- Takes the drive from a servo motor to the wheel that turns a robot on its base.
- Datum: the motor's mounting face; distances run along its shaft.
- Shaft: 22 across, 55 long, with a 6 mm wide key. The motor's spigot fills the first 5.
- Wheel: module 2, 72 teeth, 20° pressure angle, hardened, from 34 to 54, with its axis 100 from the shaft's.
- The pinion turns in a bore of 66 that is open toward the wheel.
- Torque 10 N m rated, 27 N m peak, both ways; up to 3465 rpm.
- Runs in grease. It mustn't creep along the shaft.
- 400 a year.

The centre distance of 100 at module 2 leaves 28 teeth for the pinion, a ratio of 72/28. Its tips are 60 across, 3 mm clear of the bore all round.

Peak torque gives 27/0.028 = 960 N at the teeth. The load reverses all day, so I hob them in 16MnCr5 and case-harden, then grind the bore. The teeth are 22 wide, 1 mm past the wheel at each end, so small errors in height don't shorten the contact.

A plain hub, 42 across, carries on toward the motor and makes the piece 44 long. It gives the key its length and puts an M6 set screw clear of the teeth. The screw stands a quarter turn from the keyway and stops the pinion creeping. The far end is flush with the shaft's end, and the hub stops 6 mm short of the motor's spigot.

The part in FreeCAD (millimetres):

```python
"""J1 pinion. z = 0 is its toothed end, flush with the shaft's end and 55 from the motor's face; z runs back toward the motor."""

import math
import FreeCAD as App
import Part
from FreeCAD import Vector

KEY = {12: (4, 2.5), 14: (5, 3), 19: (6, 3.5), 22: (6, 3.5)}  # DIN 6885 by shaft: width, depth in the shaft


def polar(r, angle):
    return Vector(r * math.cos(math.radians(angle)), r * math.sin(math.radians(angle)), 0)


J1_MODULE = 2
J1_PINION_TEETH = 28
WHEEL_WIDE = 20


def chamfered(outside, inside, c=0.5):
    """Breaks the four end corners of a turned profile."""
    def ends(side, way):
        (r0, z0), (r1, z1) = side[0], side[-1]
        step = math.copysign(c, z1 - z0)
        return [(r0 + way * c, z0), (r0, z0 + step), *side[1:-1], (r1, z1 - step), (r1 + way * c, z1)]
    return ends(outside, -1) + ends(inside, 1)


def blank(profile):
    """Revolves a profile of corners (radius, height) about z."""
    points = [Vector(r, 0, z) for r, z in profile]
    section = Part.Face(Part.makePolygon(points + points[:1]))
    # start the revolution in a tooth gap, so that no seam crosses a tooth
    section = section.rotated(Vector(0, 0, 0), Vector(0, 0, 1), 180 / J1_PINION_TEETH)
    return section.revolve(Vector(0, 0, 0), Vector(0, 0, 1), 360)


def keyway(shaft, start, end):
    """The slot in a hub, toward +x."""
    width, sunk = KEY[shaft]
    return Part.makeBox(shaft / 2 + width - sunk + 0.3, width, end - start, Vector(0, -width / 2, start))


def set_screw_hole(size, shaft, outside, z):
    """Radial, on the +y side. The thread is drawn at its major diameter."""
    return Part.makeCylinder(size / 2, outside - shaft / 2 + 2, Vector(0, outside + 1, z), Vector(0, -1, 0))


def spur_outline(module, teeth, backlash=0.1):
    """Involute teeth of 20 degrees, with one tooth on +x."""
    pitch, angle = module * teeth / 2, math.radians(20)
    base, tip, root = pitch * math.cos(angle), pitch + module, pitch - 1.25 * module

    def half(r):
        roll = math.acos(min(base / r, 1))
        return math.degrees((math.pi * module / 2 - backlash) / (2 * pitch) + math.tan(angle) - angle - math.tan(roll) + roll)
    low = max(base, root + 0.3 * module)
    radii = (low, (low + tip) / 2, tip)
    foot, edges = half(low) + math.degrees(0.25 * module / root), []
    for k in range(teeth):
        a, b = 360 * k / teeth, 360 * (k + 1) / teeth
        up, down = [polar(r, a - half(r)) for r in radii], [polar(r, a + half(r)) for r in radii[::-1]]
        edges += [
            Part.LineSegment(polar(root, a - foot), up[0]).toShape(),
            Part.Arc(*up).toShape(),
            Part.Arc(up[-1], polar(tip, a), down[0]).toShape(),
            Part.Arc(*down).toShape(),
            Part.LineSegment(down[-1], polar(root, a + foot)).toShape(),
            Part.Arc(polar(root, a + foot), polar(root, (a + b) / 2), polar(root, b - foot)).toShape(),
        ]
    return Part.Face(Part.Wire(edges))


def cut_teeth(shape, teeth, start, end):
    disc = Part.makeCylinder(J1_MODULE * (teeth / 2 + 2), end - start, Vector(0, 0, start))
    gear = spur_outline(J1_MODULE, teeth).extrude(Vector(0, 0, end - start))
    gear.translate(Vector(0, 0, start))
    return shape.cut(disc.cut(gear))


PINION_WIDE, PINION_LONG = WHEEL_WIDE + 2, 44
J1_PINION = chamfered([(J1_MODULE * (J1_PINION_TEETH / 2 + 1), 0), (J1_MODULE * (J1_PINION_TEETH / 2 + 1), PINION_WIDE), (21, PINION_WIDE), (21, PINION_LONG)], [(11, PINION_LONG), (11, 0)])
PINION_SET = set_screw_hole(6, 22, 21, 34)

part = blank(J1_PINION)
part = cut_teeth(part, J1_PINION_TEETH, 0, PINION_WIDE)
part = part.cut(keyway(22, 0, PINION_LONG))
part = part.cut(PINION_SET)

result = part.removeSplitter()
Part.show(result)
```
